Between the eyes of an android's head we need a support for the axle on which the eye frame and both lids turn. It hangs between two aluminium side plates.

Datum: the axle, on the head's centre plane, with y to the rear and z up. The plates' inner faces are at x = ±22. Each has 2.6 mm holes at (y 7, z 28) and (y 17, z 28). The axle is two 3 mm steel pins, one from each side, which start 0.4 mm from the centre plane. The eye frame's ears begin at x = ±6.4 and swing ±20°.

The eye and lid linkages can push on the axle with up to 69 N in all, forward or back. It's dry, and hidden behind the face. 100 a year.

The part has to reach from plate to plate up high, but must be narrow at the axle. That makes it a T: a crossbar 44 mm long and 18 × 8 mm in section, with a stem hanging from its middle. Printed ABS does this in one piece.

The stem is 12.2 mm wide, 0.3 mm clear of each ear, and about 7 mm deep. The crossbar's underside is 24 mm above the axle, so 69 N gives 1660 N mm. On 12.2 × 7²/6 = 100 mm³ that is 17 MPa. Printed ABS holds about 30 MPa along its layers, but perhaps only half of that across them. So the bridge must be printed lying on the crossbar's rear face, with supports under the stem, and never standing up.

One 3.1 mm hole runs right through, so both pins share a line, and glue fills the play. Each pin has 5.7 mm in the stem. At each end of the crossbar two 1.7 mm pilot holes, 9 mm deep, take 2.2 mm tapping screws. Two screws 10 mm apart stop the bridge from swinging between the plates.

The model, in build123d:

```python
"""Nose bridge. Hangs between the plates, and carries the axle of the eye frame and the lids.
It is drawn in its place in the robot: the axle, the brief's datum, lies at y = -48, z = 1602."""

import math
from build123d import *

X, Y, Z = Vector(1, 0, 0), Vector(0, 1, 0), Vector(0, 0, 1)
FLOW = -1  # marks a point of an outline that the line flows through; any other third number is a corner's radius
PILOT = {2.2: 1.7, 2.9: 2.3, 3.5: 2.7}  # holes for tapping screws in ABS
EYE_Y = -48
EYE_Z = 1602
BRIDGE_HALF = 6.1
PLATE_X = 22
BRIDGE_SCREWS = [(-41, 1630), (-31, 1630)]


def sin(degrees):
    return math.sin(math.radians(degrees))


def cos(degrees):
    return math.cos(math.radians(degrees))


def shifted(points, gap, closed=True):
    """The points moved sideways by gap, to the right of their run."""
    out, count = [], len(points)
    for k, p in enumerate(points):
        pairs = [(points[k - 1], p), (p, points[(k + 1) % count])][(not closed and k == 0):(1 if not closed and k == count - 1 else 2)]
        normals = [Vector(b[1] - a[1], a[0] - b[0]).normalized() for a, b in pairs]
        way = (normals[0] + normals[-1]).normalized()
        way *= gap / max(way.dot(normals[0]), 0.3)
        out.append((p[0] + way.X, p[1] + way.Y, *p[2:]))
    return out


def figure(points, grow=0):
    """A face from corners (u, v), rounded corners (u, v, radius) and points that it flows through (u, v, FLOW)."""
    points = list(points)
    if sum(a[0] * b[1] - a[1] * b[0] for a, b in zip(points, points[1:] + points[:1])) < 0:
        points.reverse()
    if grow:
        points = shifted(points, grow)
    corners = [k for k, p in enumerate(points) if p[2:] != (FLOW,)]
    if not corners:
        return Face(Wire([Edge.make_spline([Vector(p[:2]) for p in points], periodic=True)]))
    points = points[corners[0]:] + points[:corners[0]]
    edges, run, first = [], [], None
    for k, p in enumerate(points):
        here = enter = leave = Vector(p[:2])
        if p[2:] == (FLOW,):
            run.append(here)
            continue
        if p[2:] and p[2]:
            back, on = ((Vector(q[:2]) - here).normalized() for q in (points[k - 1], points[(k + 1) % len(points)]))
            half = back.get_angle(on) / 2
            enter, leave = (here + way * p[2] * cos(half) / sin(half) for way in (back, on))
            edges.append(Edge.make_three_point_arc(enter, here + (back + on).normalized() * p[2] * (1 / sin(half) - 1), leave))
        if run:
            edges += joining([*run, enter])
        run, first = [leave], enter if first is None else first
    return Face(Wire(edges + joining([*run, first])))


def joining(run):
    if len(run) > 2:
        return [Edge.make_spline(run)]
    return [Edge.make_line(*run)] if (run[1] - run[0]).length > 1e-5 else []


def disc(centre, diameter):
    return Face(Wire.make_circle(diameter / 2, Plane((*centre, 0))))


def oblong(u0, u1, v0, v1, radius=0):
    return figure([(u0, v0, radius), (u1, v0, radius), (u1, v1, radius), (u0, v1, radius)])


def lever(a, b, radius_a, radius_b):
    """Two round ends and the tangents between them."""
    a, b = Vector(a), Vector(b)
    along, lean = (b - a).normalized(), math.degrees(math.acos((radius_a - radius_b) / (b - a).length))
    left, right = along.rotate(Axis.Z, lean), along.rotate(Axis.Z, -lean)
    return Face(Wire([Edge.make_three_point_arc(a + left * radius_a, a - along * radius_a, a + right * radius_a), Edge.make_line(a + right * radius_a, b + right * radius_b),
                      Edge.make_three_point_arc(b + right * radius_b, b + along * radius_b, b + left * radius_b), Edge.make_line(b + left * radius_b, a + left * radius_a)]))


def across(axis, level):
    """The sketch plane square to an axis: (y, z) on x, (x, z) on y, (x, y) on z."""
    return {"x": Plane.YZ.offset(level), "y": Plane.XZ.offset(-level), "z": Plane.XY.offset(level)}[axis]


def pad(faces, axis, start, end, mode=Mode.ADD):
    """Extrudes sketches along an axis between two levels."""
    faces = faces if isinstance(faces, list) else [faces]
    return extrude([across(axis, min(start, end)) * face for face in faces], abs(end - start), dir={"x": X, "y": Y, "z": Z}[axis], mode=mode)


def pocket(faces, axis, start, end):
    pad(faces, axis, start, end, Mode.SUBTRACT)


def holes(centres, diameter, axis, start, end):
    pocket([disc(c, diameter) for c in centres], axis, start, end)


(front, z), (back, _) = BRIDGE_SCREWS
with BuildPart() as bridge:
    pad(oblong(front - 4, back + 4, z - 4, z + 4, 2), "x", -PLATE_X, PLATE_X)
    pad(lever((EYE_Y, EYE_Z), (front - 1, z), 3.4, 3.6), "x", -BRIDGE_HALF, BRIDGE_HALF)
    holes([(EYE_Y, EYE_Z)], 3.1, "x", -10, 10)
    for s in (-1, 1):
        holes(BRIDGE_SCREWS, PILOT[2.2], "x", s * PLATE_X, s * (PLATE_X - 9))

result = bridge.part
```
